This piece couples a toothed drive belt to the sliding stage of a robot arm. The belt is 30 mm wide and stands on edge. Take the middle of its back as the datum. The stage's flat underside is 29 mm above it, and the stage's centre line lies 37.25 mm outward. Along that line are three M8 threads 40 mm apart, the middle one level with the datum. A guide block is screwed to the stage's inner side, which lies 17.25 mm outward of the datum. The block reaches inward past the belt's back, right above the clamped length, and its lower side is level with the stage's underside.

A bought clamp plate, 100 x 54 mm, presses the belt from its toothed side; its four M6 screws are spaced 64 along the belt and 42 across. The belt pulls with up to 2,700 N in either direction, several times every 5 s. The space inside the belt loop is taken; outward it is free. Make 60 a year.

The belt's back needs an upright face and the stage a horizontal one, so the driver is an angle, 15 mm thick in both legs and 100 mm long like the clamp plate. It is milled from a block of 6061: no bend radius takes room from the screws, and both faces come out square to each other.

The pull runs along the angle's length, where both legs are stiffest. It acts about 38 mm beside the M8 screws, a twist of 2700 x 0.038 = 103 N m. The outer screws, 80 mm apart, answer with 1.3 kN each, on top of 0.9 kN of direct pull. Three tightened M8 hold that by friction.

The lower two clamp threads go through the leg. The upper two run into the horizontal leg and are blind.

From the belt's side to 18 mm outward, the top face is milled 1 mm lower to clear the guide block. A plain face would touch the block, with no gap: if the block sat a tenth of a millimetre low, the driver would rest on it and not flat on the stage. The relief leaves 4 mm above the upper clamp threads.

The part in build123d (millimetres):

```python
"""Stage driver. The angle between the entry belt and the stage. Origin: the middle of the belt's back."""

from collections import namedtuple
from build123d import *

X, Y, Z = Vector(1, 0, 0), Vector(0, 1, 0), Vector(0, 0, 1)
SIDES = (-1, 1)
CUT = Mode.SUBTRACT


def grid(a, b):
    return [(i * a / 2, j * b / 2) for i in SIDES for j in SIDES]


def row(count, pitch):
    return [(k - (count - 1) / 2) * pitch for k in range(count)]


PITCH = {3: 0.5, 4: 0.7, 5: 0.8, 6: 1, 8: 1.25, 10: 1.5, 12: 1.75, 14: 1.5, 16: 2}
CORE = {3: 2.5, 4: 3.3, 5: 4.2, 6: 5, 8: 6.8, 10: 8.5, 12: 10.2, 14: 12.5, 16: 14}
CLEAR = {3: 3.4, 4: 4.5, 5: 5.5, 6: 6.6, 8: 9, 10: 11, 12: 13.5, 16: 17.5}
Guide = namedtuple("Guide", "width rail_h screw clear sunk height block_w block_l holes")
HG20 = Guide(20, 17.5, 5, 6, 8.5, 30, 44, 77.5, grid(36, 32))
ARM_X, ARM_Z = 170, 1585
BEAM_W = 80
BEAM_H = 100
BEAM_BOTTOM = ARM_Z - BEAM_H / 2
STAGE_W = 40
STAGE_X = ARM_X + BEAM_W / 2 + HG20.height + STAGE_W / 2
Belt = namedtuple("Belt", "pitch teeth width back outside groove clamp clamp_holes screw")
HTD8 = Belt(8, 40, 30, 2.5, 100.5, 2.6, (100, 54, 12), grid(64, 42), 6)
ENTRY_BELT_Z = 1506
DRIVER_T = 15
DRIVER_HOLES = row(3, 40)
RELIEF_W, RELIEF_DEPTH = 18, 1  # keeps the top face clear of the guide block
ENTRY_RUN_X = ARM_X + HTD8.outside / 2 + HTD8.back


def at(point, z=Z, x=None):
    """A place with its z, and its x if that matters."""
    return Plane(point, x_dir=x if x is not None else (Y if abs(z.X) > 0.9 else X), z_dir=z).location


def bosses(points, way, d, length, mode=Mode.ADD):
    with Locations(*[at(p, way) for p in points]):
        Cylinder(d / 2, length, align=(Align.CENTER, Align.CENTER, Align.MIN), mode=mode)


def holes(points, out, d, depth):
    """Holes into the face that looks toward out."""
    bosses(points, -out, d, depth, CUT)


def tapped(points, out, m, depth):
    """Blind threads, drilled three pitches deeper."""
    holes(points, out, m, depth)
    holes(points, out, CORE[m], depth + 3 * PITCH[m])


(length, width, _), top, reach = HTD8.clamp, BEAM_BOTTOM - ENTRY_BELT_Z, STAGE_X - ENTRY_RUN_X
with BuildPart() as p:
    with BuildSketch(Plane.XZ):
        Polygon((0, -width / 2), (DRIVER_T, -width / 2), (DRIVER_T, top - DRIVER_T), (reach + 15, top - DRIVER_T), (reach + 15, top),
                (RELIEF_W, top), (RELIEF_W, top - RELIEF_DEPTH), (0, top - RELIEF_DEPTH), align=None)
    extrude(amount=length / 2, both=True)
    holes([(0, y, z) for y, z in HTD8.clamp_holes if z < 0], -X, HTD8.screw, DRIVER_T)
    tapped([(0, y, z) for y, z in HTD8.clamp_holes if z > 0], -X, HTD8.screw, DRIVER_T + 1)
    holes([(reach, y, top) for y in DRIVER_HOLES], Z, CLEAR[8], DRIVER_T)

result = p.part
```
